A vacuum interrupter's arc throws off metal vapour. On the ceramic it would form a conducting film, so a screen has to catch it first. Heights are from the plane where the contacts meet.

- Both contacts are 44 mm across and 8 mm thick, with edges rounded to 2 mm. The upper one is fixed; the lower one moves down 9 mm.
- The arc carries up to 20 kA. The screen must stand further from the contacts' rims than they part.
- The ceramic tube has a bore of 70 mm. A ledge in it, 53 mm across inside, has its top 27 mm below the plane. It is the screen's only support.
- The screen goes in from above. The contacts are then inserted from both ends.
- Everything is brazed in a vacuum furnace and stays sealed for life.
- High voltage: no sharp folds or burrs.
- 4,500 a year.

What counts is how much ceramic the arc can see. A plain tube would leave both ends open, so this one is necked at top and bottom to mouths of 46 mm. A 44 mm contact still passes with 1 mm to spare all round, and from the gap the contacts themselves hide most of each mouth.

Between the necks the wall is 64.4 mm across inside. That is 10.2 mm from the contacts' rims, 1.2 mm more than their 9 mm gap. Outside it measures 66.8 mm and drops freely into the 70 mm bore. But nothing centres it there: left alone, it can lie 1.6 mm to one side, where the necks block the contacts and the wall comes nearer than the gap. So a jig holds the screen within 0.5 mm of the tube's axis while it is brazed, before the contacts go in. That leaves at least 9.7 mm at the wall and 0.5 mm round a contact in the necks. A wall 2 mm narrower would have only 0.2 mm over the gap, less than the jig lets it stray. The tube's ends are brazed afterwards with an alloy that melts lower, so that the screen stays where the jig put it.

The lower neck is a flat flange that rests on the ceramic's ledge and is brazed there. With the contacts open, it is the nearest part of the screen: 9.3 mm from the lower contact's rounded edge, and still 9.2 mm if the screen lies 0.5 mm off. The upper one is a cone that ends 28 mm above the contacts' plane.

The sheet is 1.2 mm oxygen-free copper, which stands the brazing heat and can be formed far if it is annealed between stages. It shrinks more than the tube's alumina: about 0.5 mm over the 56 mm joint as it cools from some 800 °C. Stainless 304L shrinks about as much and can crack the ledge, but copper is soft enough to give. A shape narrower at both ends won't come off a solid tool, so it is spun over a split mandrel. Polishing removes the marks that would raise the field. Square edges at the two mouths would raise it too, so the sheet's edges are rounded there to 0.5 mm.

The model, in OpenSCAD:

```openscad
// Vapour shield. Further from the contacts than their gap is wide, and necked at both ends, so that the arc sees little of the ceramic.
// Of oxygen-free copper, which gives as it cools on the ceramic's ledge.

$fn = 180;

SHIELD_LEDGE = [26.5, -27, 4];
// thickness, inside radius of the bends, middle line
VAPOUR_SHIELD = [1.2, 2.4, [[23, SHIELD_LEDGE[1] + 0.6], [32.8, SHIELD_LEDGE[1] + 0.6], [32.8, 14], [23.3, 28]]];
RIM_R = 0.5; // on the sheet's edges at both mouths

function polar(r, angle, centre = [0, 0]) = centre + r * [cos(angle), sin(angle)];

function heading(a, b) = atan2(b[1] - a[1], b[0] - a[0]);

// An arc about centre, from one angle to another.
function arc(r, from, to, centre) =
    let (steps = ceil(abs(to - from) / 5))
    [for (k = [0 : steps]) polar(r, from + (to - from) * k / steps, centre)];

// One face of the sheet at a point of its middle line: side is 1 on the left, -1 on the right.
// Where the line starts (tip -1) and ends (tip 1), the sheet's corner is rounded.
function edge(t, r, side, point, before, after, tip) =
    let (turn = (after - before + 540) % 360 - 180, s = sign(turn))
    turn == 0
        ? arc(RIM_R, before + side * (135 - 45 * tip), before + side * (45 - 45 * tip),
              polar(side * (t / 2 - RIM_R), before + 90, polar(-tip * RIM_R, before, point)))
        : arc(r + t / 2 - s * side * t / 2, before - s * 90, before + turn - s * 90,
              polar(s * (r + t / 2) / cos(turn / 2), before + turn / 2 + 90, point));

function face(t, r, side, line) =
    let (last = len(line) - 1,
         ways = [for (i = [0 : last - 1]) heading(line[i], line[i + 1])])
    [for (i = [0 : last])
        each edge(t, r, side, line[i], ways[max(i - 1, 0)], ways[min(i, last - 1)], i == 0 ? -1 : 1)];

// The section of a sheet t thick along its middle line, with bends of inside radius r.
module folded(t, r, line) {
    left = face(t, r, 1, line);
    right = face(t, r, -1, line);
    polygon(concat(left, [for (i = [len(right) - 1 : -1 : 0]) right[i]]));
}

rotate_extrude()
    folded(VAPOUR_SHIELD[0], VAPOUR_SHIELD[1], VAPOUR_SHIELD[2]);
```
